This part turns hand torque into thrust in a small chain breaker and carries a replaceable pin on its end. Take the end face that the pin seats on as zero.

- **Frame:** a 3/8-24 UNF hole, 17 mm long, with a 10.3 mm countersunk mouth. The screw must stop against the mouth's face when that face is at 20.5 mm, and must unscrew completely for a pin change.
- **Pin:** M5 stud 7.5 mm long, its first 1.2 mm unthreaded with a 0.3 mm root radius, under a hexagon 7 mm across flats that has to seat fully.
- **Handle:** a 4.5 mm round bar that slides crosswise and must clear the frame by 3 mm. Ears 5.3 mm wide on the bar must not pass.

Torque reaches 5 N m and thrust 5.3 kN. There is room for 15 mm diameter and 18 mm of height above the frame. Expect damp storage. Yearly need: 50,000.

Everything here is round about one axis except the handle's hole, so the screw is turned from 42CrMo4 bar. Main thread and pin hole are cut in one chucking, which keeps the pin central. It is then cross-drilled, hardened, tempered and blackened, a finish that adds next to nothing to the thread. Blackening alone does little against rust, so for damp storage the screw must be oiled straight after it. The pin hole must be degreased again before the pin goes in, because threadlocker holds the stud.

The thread is 16 mm long. A 7.9 mm neck, under the thread's root, gives the tool its run-out and lets the 12.7 mm head reach the frame at 20.5 mm. In torsion the neck sees only 16 x 5,000 / (π x 7.9³) ≈ 52 MPa.

The M5 hole opens with a recess 5.2 mm wide and 1.6 mm deep. It swallows the stud's unthreaded end and root radius, so the hexagon seats. The thread ends at 10.5 mm and the drill goes on to 13 mm, which leaves room for the tap.

The cross hole is 4.7 mm: 0.2 mm of play for the bar, and too small for its ears. At 26.5 mm, it holds the bar 3.75 mm clear of the frame.

The part in CadQuery (millimetres):

```python
"""Drive screw."""

import math
import cadquery as cq

THREAD_D = 9.525
THREAD_L, THREAD_CHAMFER = 16, 0.8  # the chamfer is on the end inside the frame
NECK_D, NECK_L, NECK_R = 7.9, 4.5, 0.5
HEAD_D, HEAD_L, HEAD_CHAMFER, HEAD_BREAK = 12.7, 12.7, 1, 0.4
CROSS_D, CROSS_Z = 4.7, 26.5
STUD_D = 5
TAP_DRILL, TAP_L, DRILL_L, DRILL_ANGLE = 4.2, 10.5, 13, 140
RECESS_D, RECESS_L, SINK_D = 5.2, 1.6, 5.5  # clears the stud's run-out, so that the hexagon seats
HEAD_Z = THREAD_L + NECK_L
SCREW_L = HEAD_Z + HEAD_L

thread, neck, head = THREAD_D / 2, NECK_D / 2, HEAD_D / 2
recess, stud, drill, point = RECESS_D / 2, STUD_D / 2, TAP_DRILL / 2, math.tan(math.radians(DRILL_ANGLE / 2))

screw = (
    cq.Workplane("XZ")
    .moveTo(0, 0)
    .lineTo(thread - THREAD_CHAMFER, 0)
    .lineTo(thread, THREAD_CHAMFER)
    .lineTo(thread, THREAD_L - thread + neck)
    .lineTo(neck, THREAD_L)
    .lineTo(neck, HEAD_Z - NECK_R)
    .tangentArcPoint((NECK_R, NECK_R))
    .lineTo(head - HEAD_BREAK, HEAD_Z)
    .lineTo(head, HEAD_Z + HEAD_BREAK)
    .lineTo(head, SCREW_L - HEAD_CHAMFER)
    .lineTo(head - HEAD_CHAMFER, SCREW_L)
    .lineTo(0, SCREW_L)
    .close()
    .revolve(360, (0, 0), (0, 1))
)

# recess and tapped hole for the pin
tapped_hole = (
    cq.Workplane("XZ")
    .polyline([
        (0, 0), (SINK_D / 2, 0), (recess, SINK_D / 2 - recess), (recess, RECESS_L),
        (stud, RECESS_L + (recess - stud) / point), (stud, TAP_L), (drill, TAP_L),
        (drill, DRILL_L), (0, DRILL_L + drill / point),
    ])
    .close()
    .revolve(360, (0, 0), (0, 1))
)

cross_hole = cq.Workplane("YZ").center(0, CROSS_Z).circle(CROSS_D / 2).extrude(HEAD_D, both=True)

result = screw.cut(tapped_hole).cut(cross_hole)
```
